Please design the seat for the battery in our bin-carrying robot. The pack is 260 mm wide, 168 mm front to back, 211 mm high and weighs 12.5 kg. It stands on a flat steel deck, centred over a vent of 190 x 100 mm that must stay open. Fitters slide it in from behind and can lift it up to 40 mm on the way.

A flat bar with a foam pad holds it down from above. The bar's underside is 216 mm above the deck, and its two M5 screws come down 149 mm either side of the middle. Chassis ribs leave 330 mm of width.

Braking is gentle, but the robot also travels in vans: allow 1 g in any direction, 123 N. The chassis round it is welded and painted steel. 100 a year.

One 2 mm S355 blank, laser-cut and bent, does the whole job and welds straight to the deck.

The base is a frame with a 30 mm rim. Its 200 x 108 mm opening leaves the vent free. The bends round the base start at the pack's outline, so their radius leaves 2 mm of play on every side.

Front and back have lips 20 mm high, low enough to lift the pack over. With 123 N at its top edge, a 200 mm long lip sees 123 × 20/133 = 18 MPa.

At each side an upright 32 mm wide rises past the pack and turns outward into an ear at 216 mm, where the clamp bar lands. Each ear has a hole for a pressed-in M5 nut, 149 mm from the middle, so the screws go in from above with one tool. The ears end at 162 mm, 3 mm short of the ribs' line.

CAD program (CadQuery, mm):

```python
"""Battery cradle."""

import cadquery as cq

STEEL_T = 3
DECK_Z = 128
DECK_TOP = DECK_Z + STEEL_T
BATTERY = (260, 168, 211)
CRADLE_T = 2
CRADLE_LIP = 20
CRADLE_RIM = 30
CRADLE_ARM = 32
CRADLE_EAR = 26
CLAMP_PAD = 4
BATTERY_Z = DECK_TOP + CRADLE_T
CLAMP_Z, CLAMP_BOLT_X = BATTERY_Z + BATTERY[2] + CLAMP_PAD - 1, BATTERY[0] / 2 + 19  # the foam pad is squeezed by 1
CLINCH = {3: (4.2, 6.3), 4: (5.4, 7.9), 5: (6.4, 8.7)}

t, x, y = CRADLE_T, BATTERY[0] / 2, BATTERY[1] / 2
rise = CLAMP_Z - DECK_TOP - 4 * t

window = (
    cq.Workplane("XY")
    .box(2 * (x - CRADLE_RIM), 2 * (y - CRADLE_RIM), t, centered=(True, True, False))
    .edges("|Z")
    .fillet(10)
)
base = (
    cq.Workplane("XY")
    .box(2 * x, 2 * y, t, centered=(True, True, False))
    .edges("|Z")
    .fillet(6)
    .cut(window)
)

# Lip along the long side, bent up from the base
lip = (
    cq.Workplane("YZ")
    .moveTo(y - t, 0)
    .lineTo(y, 0)
    .tangentArcPoint((2 * t, 2 * t))
    .lineTo(y + 2 * t, CRADLE_LIP)
    .hLine(-t)
    .lineTo(y + t, 2 * t)
    .tangentArcPoint((-t, -t))
    .hLine(-t)
    .close()
    .extrude(x - CRADLE_RIM, both=True)
    .edges("|Y")
    .edges(">Z")
    .fillet(4)
)

# Upright arm with its ear bent outwards for the clamp bolt
arm = (
    cq.Workplane("XZ")
    .moveTo(x - t, 0)
    .lineTo(x, 0)
    .tangentArcPoint((2 * t, 2 * t))
    .lineTo(x + 2 * t, 2 * t + rise)
    .tangentArcPoint((t, t))
    .hLine(CRADLE_EAR)
    .vLine(t)
    .lineTo(x + 3 * t, 4 * t + rise)
    .tangentArcPoint((-2 * t, -2 * t))
    .lineTo(x + t, 2 * t)
    .tangentArcPoint((-t, -t))
    .hLine(-t)
    .close()
    .extrude(CRADLE_ARM / 2, both=True)
    .edges("|Z")
    .edges(">X")
    .fillet(4)
    .faces(">Z")
    .workplane(origin=(CLAMP_BOLT_X, 0, 0))
    .hole(CLINCH[5][0])
)

result = (
    base.union(lip)
    .union(lip.mirror("XZ"))
    .union(arm)
    .union(arm.mirror("YZ"))
)
```
